- Two of these, side by side, pull a prosthetic finger closed. They join an actuator's rod to the finger.
- Datum is the rod's cross pin, 1.97 mm in diameter. The finger's pin, 3.17 mm in diameter, lies 11.5 mm away.
- Along the rod's pin there is 0.95 mm of room, between the rod's flank and a sliding shoe.
- Room round the pins' centres: 2.7 mm at the rod, 3.1 mm at the finger.
- With the finger bent by its full 90°, the edge of the knuckle housing's floor stands beside the link, 2.89 mm along it from the rod's pin and 2.22 mm from its middle line.
- The stalled actuator pulls with 120 N while the links lean 36° to it, which puts 74 N on each.
- Both ends swing on their pins at every grip, greased but open to dust and damp.
- 1,600 a year.

With 0.95 mm of room, the link has to be a flat strip. I choose 0.8 mm, which leaves 0.15 mm for it to swing freely. Hard 301 stainless comes as strip in that gauge, resists damp and wears slowly at the holes. Laser cutting needs no die, and the holes are then reamed to 2 and 3.2 mm, because a cut edge would wear the pins.

Each eye keeps 0.8 mm of metal round its hole, so the ends have radii of 1.8 and 2.4 mm and clear the room round the pins. The weakest section is beside a hole: 74 N / (2 × 0.8 × 0.8 mm²) = 58 MPa, low for this steel. On the small pin the bearing pressure is 74 / (2 × 0.8) = 46 MPa, which the grease has to look after. Straight tangents join the two eyes, so there is no waist to weaken the link.

The edge of the housing's floor is what keeps the eyes so slim. With 1.2 mm of metal round the holes, the link would reach 2.35 mm from its middle line beside that edge, and in about the last degree of the bend its side would run up to 0.14 mm into the floor. With 0.8 mm it clears the edge by 0.26 mm at the full bend.

The model, in CadQuery:

```python
"""Drag link."""

import math
import cadquery as cq

EYE_D = 2
LINK_LONG = 11.5
LINK_THICK = 0.8
LINK_PIN_HOLE = 3.2


def turned(point, angle):
    """A point (x, y) after turning about the origin by that angle, in degrees."""
    c, s = math.cos(math.radians(angle)), math.sin(math.radians(angle))
    return point[0] * c - point[1] * s, point[0] * s + point[1] * c


def link_eyes(long, *bores):
    """A link's two eyes: x, radius and hole."""
    return [(x, bore / 2 + 0.8, bore) for x, bore in zip((0, long), bores)]  # slim enough to clear the housing's floor when the finger is bent


def make_link(long, *bores):
    """Hard strip; its eyes are greased, and swing on their pins."""
    (_, small, _), (_, large, _) = eyes = link_eyes(long, *bores)
    lean = math.degrees(math.asin((large - small) / long))
    a, b = turned((0, small), lean), turned((0, large), lean)
    link = (
        cq.Workplane("XY")
        .moveTo(*a)
        .lineTo(long + b[0], b[1])
        .threePointArc((long + large, 0), (long + b[0], -b[1]))
        .lineTo(a[0], -a[1])
        .threePointArc((-small, 0), a)
        .close()
    )
    for x, _, hole in eyes:
        link = link.moveTo(x, 0).circle(hole / 2)
    return link.extrude(LINK_THICK)


result = make_link(LINK_LONG, EYE_D, LINK_PIN_HOLE)
```
